In a carrier, a turning M4 screw lowers three coupling pins into a robot vacuum. This part ties pins to screw. Datum: the screw's axis; z 0 is its level when lowered.

- Pins: 7.92 mm, at (±52, −30) and (0, 60). Coupled, their heads' undersides are at z 15. Each may sink 3 and rise 9 mm.
- Each pin has a 14 mm clip, top at z −16.5, bearing a spring 10.4 across and 22.5 long that presses the pin down.
- Guide rod: 7.97 mm, at (18, 0).
- Posts, 11 mm, at (−21.5, 0) and (33, 0): keep clear.
- Switch levers at x 9 to 12, y 24 to 34: the lower wants a face at z 0, the upper one at z 8.
- Keep clear too: the switches' wall, from x 13.5, y 21 to 37; the motor's box, x ±9, y ±8, up to z −2.5, and the two screw heads on it, at (±4.5, 0), up to z −1.2; the rod's socket, up to z −17; a yoke over screw and rod, from z 51.5.
- Stroke 38 mm. Thrust 14 N, 55 N at worst on one pin.
- 30,000 a year.

The worst case is one pin taking all 55 N, 60 mm from the screw. I mould the part in glass-filled nylon, with three arms shaped as channels open below, 8.6 mm wide and 12 mm deep. Near the hub the stress is 55 × 50 / 123 = 22 MPa, well within the material.

That load also tries to tip the part. A sleeve 28 mm long takes two bushes on the rod, 20 mm apart between centres, and each then bears 55 × 60 / 20 = 165 N. A shorter sleeve would raise that.

Each arm ends in a housing that guides the pin and seats its spring at z 6. The housing's foot is at z −7.5, so the clip meets it after 9 mm of rise. The pin's head stops on the top face, at z 12, after sinking 3 mm.

The hub has a hole for an M4 brass insert as the nut. A block 8 mm high beside one arm works both switches.

CAD program (FreeCAD, mm):

```python
"""Spider. Three channel arms about the lead screw's nut, and a sleeve on the guide rod; the arms lie on z = 0.
A claw that misses its socket stops on the spring's housing, and keeps the spider off the lower limit switch."""

import math
import FreeCAD as App
import Part
from FreeCAD import Vector

VACUUM_Y = 7
DRAFT = 0.6
SEAT_DRAFT = 0.52
WALL = 2


def polar(radius, bearing, centre=(0, 0)):
    return centre[0] + radius * math.sin(math.radians(bearing)), centre[1] - radius * math.cos(math.radians(bearing))


def toward(start, distance, angle):
    return polar(distance, angle + 90, start)


def heading(start, end):
    return math.degrees(math.atan2(end[1] - start[1], end[0] - start[0]))


def oblong(x0, x1, y0, y1, start, end, draft=DRAFT):
    """A rectangular block from start to end; it narrows toward the end by the draft."""
    wires = []
    for z, inset in ((start, 0), (end, abs(end - start) * math.tan(math.radians(draft)))):
        left, right, front, back = x0 + inset, x1 - inset, y0 + inset, y1 - inset
        corners = [(left, front), (right, front), (right, back), (left, back), (left, front)]
        wires.append(Part.makePolygon([Vector(x, y, z) for x, y in corners]))
    return Part.makeLoft(wires, True, True)


def hull(a, b, z):
    """The outline that a taut band makes round two circles (centre, radius)."""
    along = heading(a[0], b[0])
    lean = math.degrees(math.acos((a[1] - b[1]) / math.dist(a[0], b[0])))
    at = lambda circle, angle: Vector(*toward(*circle, angle), z)
    return Part.Wire([
        Part.Arc(at(a, along + lean), at(a, along + 180), at(a, along - lean)).toShape(),
        Part.LineSegment(at(a, along - lean), at(b, along - lean)).toShape(),
        Part.Arc(at(b, along - lean), at(b, along), at(b, along + lean)).toShape(),
        Part.LineSegment(at(b, along + lean), at(a, along + lean)).toShape(),
    ])


def peg(place, start, end, r_start, r_end):
    base, way = Vector(*place, start), Vector(0, 0, math.copysign(1, end - start))
    if abs(r_start - r_end) < 1e-6:
        return Part.makeCylinder(r_start, abs(end - start), base, way)
    return Part.makeCone(r_start, r_end, abs(end - start), base, way)


def pad(sketches, start, end, draft=DRAFT):
    """Extrudes sketches, each of one or two circles, from start to end; they narrow toward the end by the draft."""
    inset = abs(end - start) * math.tan(math.radians(draft))
    solids = []
    for circles in sketches:
        if len(circles) == 1:
            place, radius = circles[0]
            solids.append(peg(place, start, end, radius, radius - inset))
        else:
            narrow = [(place, radius - inset) for place, radius in circles]
            solids.append(Part.makeLoft([hull(*circles, start), hull(*narrow, end)], True, True))
    return solids


def holes(places, start, end, d, draft=0):
    """Round holes, d across at their end and wider toward their start by the draft."""
    widening = abs(end - start) * math.tan(math.radians(draft))
    return [peg(place, start, end, d / 2 + widening, d / 2) for place in places]


def seats(places, mouth, end, d):
    """Drafted holes for what is pressed in: 0.09 tight at their end."""
    return holes(places, mouth + math.copysign(0.3, mouth - end), end, d - 0.09, SEAT_DRAFT)


CLAW_CIRCLE = 60
CLAW_D = 8
SOCKETS = [polar(CLAW_CIRCLE, bearing) for bearing in (60, -60, 180)]
INSERT = (5, 8)
SPIDER_Z = 139
SPIDER_T = 12
PADDLE_T = 8
CLAW_BUSH = (8, 12, 8)
CLAW_GIVE = (-3, 9)  # a seated claw's travel in the spider: the vacuum rises so far on a door strip
CLAW_CLIP, CLAW_CLIP_Z, CLAW_SPRING = (7, 14, 0.9), 121.6, (10.4, 0.7, 22.5)  # clip to DIN 6799; outside, wire, fitted length
LIFT_AT = (0, VACUUM_Y)
LIFT_SCREW = (4, 0.7, 56)
ROD_AT = (18, VACUUM_Y)
SLEEVE_FOOT = 123
FRAME_X = 13.5
LIMIT_Y = 36


def bush_seats(places, start, end, sizes):
    """Seats for two bushes or bearings, whose far faces lie at start and end, with a shoulder between."""
    way, (_, bore, long) = math.copysign(1, end - start), sizes
    return [
        *seats(places, start - way, start + way * long, bore),
        *seats(places, end + way, end - way * long, bore),
        *holes(places, start, end, bore - 1.4, 0.6),
    ]


SPIDER_SLEEVE = (ROD_AT[0] - LIFT_AT[0], 0)


def spider_channels():
    ends = lambda socket: [(toward((0, 0), reach, heading((0, 0), socket)), 2.1) for reach in (8, CLAW_CIRCLE - 9.5)]
    return [ends(socket) for socket in SOCKETS]


clip, foot = CLAW_CLIP_Z + CLAW_CLIP[2] - SPIDER_Z, SLEEVE_FOOT - SPIDER_Z
round_at = lambda place, d: [(place, d / 2)]
arms = [
    *([((0, 0), 4.3), (socket, 4.2)] for socket in SOCKETS),
    [((0, 0), 2), (SPIDER_SLEEVE, 2)],
    round_at((0, 0), INSERT[0] + 6),
]
housings = [round_at(socket, CLAW_SPRING[0] + 4.4) for socket in SOCKETS]
sleeve = round_at(SPIDER_SLEEVE, CLAW_BUSH[1] + 4.6)

solids = [
    *pad([*arms, *housings, sleeve], PADDLE_T, SPIDER_T),
    *pad(arms, PADDLE_T, 0),
    *pad(housings, PADDLE_T, clip + CLAW_GIVE[1]),
    *pad([sleeve], PADDLE_T, foot),
    oblong(3, FRAME_X - 1, LIMIT_Y - VACUUM_Y - 7, LIMIT_Y - VACUUM_Y + 7, PADDLE_T, 0),  # works the limit switches
]
spider = solids[0].multiFuse(solids[1:]).removeSplitter()

sleeve_core = pad([sleeve], -1, SPIDER_T, 0)[0]
spider = spider.cut([
    oblong(6, FRAME_X - 3, LIMIT_Y - VACUUM_Y - 1.5, LIMIT_Y - VACUUM_Y + 1.5, -0.1, PADDLE_T - WALL, 1),
    *(channel.cut(sleeve_core) for channel in pad(spider_channels(), -0.1, SPIDER_T - WALL - 0.5, 1)),
])
spider = spider.cut([
    *holes([(0, 0)], SPIDER_T + 1, SPIDER_T - INSERT[1], INSERT[0]),
    *holes([(0, 0)], -1, SPIDER_T, LIFT_SCREW[0] + 0.3),
    *bush_seats([SPIDER_SLEEVE], foot, SPIDER_T, CLAW_BUSH),
    *holes(SOCKETS, clip, clip + CLAW_SPRING[2], CLAW_SPRING[0] + 0.3, SEAT_DRAFT),
    *holes(SOCKETS, clip, SPIDER_T + 1, CLAW_D + 0.3, SEAT_DRAFT),
])

result = spider.removeSplitter()
Part.show(result)
```
